We need a seal for the service window in the side of a router spindle. Behind the window are two switches and their cables; outside there is wood dust all day, and the target is IP55.

The seal lies on a flat seat 56 × 42 mm with 3.5 mm corner radii. The window, centred in that seat, is 48 × 36 mm with 6.5 mm corner radii, and must stay clear for tools and cables. The cover is a 2.5 mm aluminium plate. It is screwed down on metal beyond the two short sides of the seat, and then stands 1 mm above the seat. Between those sides nothing but its own stiffness holds it flat. Mechanics open the cover when they set the switches, so the seal must survive being uncovered and closed again. Quantity: 400 a year.

The cover lands on metal, so the gap is always 1 mm and the screws can't crush the seal.

I use closed-cell EPDM foam, 1.5 mm thick. The cover squeezes it by 0.5 mm, a third of its thickness, which takes up small errors in the seat and the plate. Solid rubber squeezed that far would push hard enough to bow a 2.5 mm cover held only at its ends, and the seal would be loosest in the middle of the long sides. Closed cells matter because the strip is narrow and open foam would let water soak through.

The outline is 55.8 × 41.8 mm, 0.1 mm inside the seat all round, so it drops in without wrinkling. The opening matches the window. That leaves strips 3.9 mm wide at the short sides and 2.9 mm at the long ones. Laser cutting makes it in one pass from sheet, without a die.

The model, in OpenSCAD:

```openscad
// Cover gasket. Z = 0 lies on the seat. Y = 0 is the underside of the 48 mm high
// block that has the window in its side, so the centre of seat and gasket is at Y = 24.

$fn = 96;

BLOCK_H = 48;
HATCH_H = 42;
HATCH_R = 3.5;
WINDOW_W = 48;
WINDOW_H = 36;
WINDOW_R = 6.5;
FOAM_W = 56;
FOAM_T = 1.5;
eps = 0.01;

module rounded(width, height, radius) {
    offset(r = radius)
        square([width - 2 * radius, height - 2 * radius], center = true);
}

module gasket() {
    translate([0, BLOCK_H / 2, 0])
        difference() {
            linear_extrude(FOAM_T)
                rounded(FOAM_W - 0.2, HATCH_H - 0.2, HATCH_R);
            translate([0, 0, -eps])
                linear_extrude(FOAM_T + 2 * eps)
                    rounded(WINDOW_W, WINDOW_H, WINDOW_R);
        }
}

gasket();
```
